- Job: cut grass and light scrub at the end of a rotating bar, and give way when it meets a stone.
- Pivot: a hardened bush, 26 mm in diameter, 290 mm from the cutter's axis. It leaves 5.5 mm of height between the bar above and a 40 mm flange below.
- The cut must be 800 mm across. A steel rim surrounds the cutter at 410 mm radius.
- Speed: 2,300 rpm, always in the same direction.
- Sand, stones and wet grass. Users change blades in the field and want long life from each.
- 600 a year for new machines, and spares besides.

Sand blunts and stones chip, so the blade is wear plate of 450 HB, which arrives hard and needs no heat treatment after laser cutting. At 5 mm thick it has 0.5 mm of play on the bush and swings freely.

It is 60 mm wide and reaches 108.9 mm beyond the pivot, which puts its outer corners on the 400 mm radius. If it swings until a corner lines up with the pivot it reaches 403 mm, still 7 mm inside the rim.

Spinning, its 0.25 kg pulls with 0.25 × 0.334 × 241² = 4.8 kN. Beside the 26.4 mm hole about 125 mm² is left after grinding, so the stress is 39 MPa, with a large reserve for blows.

Both long edges are ground at 25 degrees to a 0.5 mm land. When one is blunt the blade is turned over and the other leads, 4.5 mm higher. The inner corners are rounded to 24 mm. A thin phosphate coat covers it until use.

CAD program (CadQuery, mm):

```python
"""Blade."""

from math import radians, tan
import cadquery as cq

SIDES = (1, -1)  # left, right
CUT_D = 800
BLADE_T, BLADE_W, BLADE_PIVOT, BLADE_BEVEL = 5, 60, 290, 25
BLADE_BUSH_D = 26

BLADE_L = (CUT_D ** 2 / 4 - BLADE_W ** 2 / 4) ** 0.5 - BLADE_PIVOT  # its corners sweep the cutting circle
BLADE_LAND = 0.5

half, run = BLADE_W / 2, (BLADE_T - BLADE_LAND) / tan(radians(BLADE_BEVEL))
blade = (
    cq.Workplane("XY", origin=(-half, 0, 0))
    .box(half + BLADE_L, BLADE_W, BLADE_T, centered=(False, True, False))
    .edges("|Z and <X")
    .fillet(24)
    .faces(">Z")
    .workplane(origin=(0, 0, 0))
    .hole(BLADE_BUSH_D + 0.4)
)
for s in SIDES:  # two edges, so that it can be turned over
    bevel = (
        cq.Workplane("YZ")
        .polyline([(s * half, BLADE_LAND), (s * half, BLADE_T), (s * (half - run), BLADE_T)])
        .close()
        .extrude(2 * BLADE_L, both=True)
    )
    blade = blade.cut(bevel)

result = blade
```
